The hollow beam of a cutting machine has hand holes in its underside, through which fitters reach the cables. This part closes one of them against sparks and iron dust, and comes off for service. The opening is 140 x 120 mm with 25 mm corner radii, in 4 mm steel plate. From its centre, the plate has M4 threaded holes at 80 mm to each side along the beam and 70 mm to each side across it. At the tightest hatch, square tubes run across the underside 95 mm from the centre one way and 93 mm the other, along the beam. Nothing loads the part but its own weight. A year's output takes 200.

This is a flat lid, so it is laser cut from sheet in one operation, with no bends. DC01 at 2 mm lies flat between screws 160 and 140 mm apart, and powder coating protects it.

The size follows from the screws and the tubes. At 180 x 160 mm there are 10 mm from each screw's centre to the edge, and the lid laps the plate by 20 mm on every side of the opening, which closes off the direct path for sparks. Along the beam it reaches 90 mm from the centre, which leaves 5 mm and 3 mm to the tubes at the tightest place. A lid 4 mm longer at each end would not go in there.

Four 4.5 mm holes clear the M4 screws. The corners are rounded to 8 mm.

The model, in FreeCAD:

```python
"""Hatch cover."""

import FreeCAD as App
import Part
from FreeCAD import Vector

CLEAR = {3: 3.4, 4: 4.5, 5: 5.5, 6: 6.6, 8: 9, 10: 11, 12: 13.5}  # ISO 273 medium
SHEET = 2


def corners(x, y, about=(0, 0)):
    return [(about[0] + i * x, about[1] + j * y) for i in (-1, 1) for j in (-1, 1)]


HATCH = (140, 120)
HATCH_SCREWS = corners(80, 70)


def pierce(shape, d, spots):
    holes = [Part.makeCylinder(d / 2, SHEET + 2, Vector(x, y, -1)) for x, y in spots]
    return shape.cut(holes)


length, width = HATCH[0] + 40, HATCH[1] + 40
cover = Part.makeBox(length, width, SHEET, Vector(-length / 2, -width / 2, 0))
upright = [
    e for e in cover.Edges
    if abs(e.Vertexes[0].Z - e.Vertexes[-1].Z) > SHEET / 2
]
cover = cover.makeFillet(8, upright)
cover = pierce(cover, CLEAR[4], HATCH_SCREWS)

result = cover
Part.show(result)
```
